The load box of a small tipping trailer needs its front closed. Heights are from the side walls' lower edge, widths from the centreline. The side walls are 3 mm thick and 149 mm high, with their outer faces at 185 mm. The floor, also 3 mm, has its underside at 49 mm, and two upright stiffeners of 3 mm run below it at 17 mm each side, from 22 mm up to the floor. A flat 3 mm frame lies on top, its upper face at 149 mm, and overhangs the front by 20 mm. When the tractor brakes, 20 kg of sand presses forward with about 100 N. All these neighbours are plywood, and their edges can be cut to match. Showers and wet sand; five a year.

A 3 mm birch plywood panel, 370 by 149 mm, is enough. Between floor and top it spans 97 mm. Spread over 364 by 97 mm, 100 N bends it with about 3.3 N mm for each millimetre of width, and 3.3 / 1.5 = 2.2 MPa.

The joints decide the outline. Laser cutting makes them for nothing extra, and they hold the box square while it is glued. Five tabs stand up into the top frame, and three on each side engage the side walls' corners. The floor's front edge comes through four slots. At the top the load presses wood on wood; at the floor the glue holds it. Below the floor, two short slots for each stiffener tie its front end to the wall.

Slots are 3.2 mm wide for 3 mm sheet. The tabs are cut to nominal size, as the play belongs to the openings. Below the floor the wall runs on down to the side walls' lower edge and closes the box's underside at the front.

CAD program (build123d, mm):

```python
"""Front wall."""

from build123d import *

SIDES = (-1, 1)  # left, right
PLY = 3  # set to the measured sheet: slots and fingers follow it
PLAY = 0.2  # of a tab in its slot
BODY_HALF = 185
BODY_H = 149
FLOOR_Z = 49
INSIDE_HALF = BODY_HALF - PLY
END_FINGERS = 9
CORNER_FINGERS = 7
WEB_X = 17
WEB_Z = 22
WEB_END_FINGERS = 3
ODD, EVEN = 1, 0


def patch(x0, x1, y0, y1, mode=Mode.ADD):
    """A rectangle between these limits, in the open sketch."""
    with Locations(((x0 + x1) / 2, (y0 + y1) / 2)):
        Rectangle(abs(x1 - x0), abs(y1 - y0), mode=mode)


def cut_fingers(way, start, end, count, which, at, depth=PLY, play=PLAY / 2):
    """Divides a joint along X or Y into fingers and cuts away the odd or the even ones, about the line at."""
    pitch = (end - start) / count
    for k in range(which, count, 2):
        run, across = (start + k * pitch - play, start + (k + 1) * pitch + play), (at - depth / 2, at + depth / 2)
        patch(*(run + across if way == "X" else across + run), mode=Mode.SUBTRACT)


def cut_slots(way, start, end, count, which, at):
    cut_fingers(way, start, end, count, which, at, depth=PLY + PLAY)


def cut_tabs(way, start, end, count, which, at):
    """Leaves the odd or the even fingers standing as tabs."""
    cut_fingers(way, start, end, count, 1 - which, at, play=0)


with BuildPart() as p:
    with BuildSketch():
        patch(-BODY_HALF, BODY_HALF, 0, BODY_H)
        cut_tabs("X", -INSIDE_HALF, INSIDE_HALF, END_FINGERS, EVEN, BODY_H - PLY / 2)
        cut_slots("X", -INSIDE_HALF, INSIDE_HALF, END_FINGERS, ODD, FLOOR_Z + PLY / 2)
        for k in SIDES:
            cut_tabs("Y", 0, BODY_H, CORNER_FINGERS, ODD, k * (BODY_HALF - PLY / 2))
            cut_slots("Y", WEB_Z, FLOOR_Z, WEB_END_FINGERS, EVEN, k * WEB_X)
    extrude(amount=PLY)

result = p.part
```
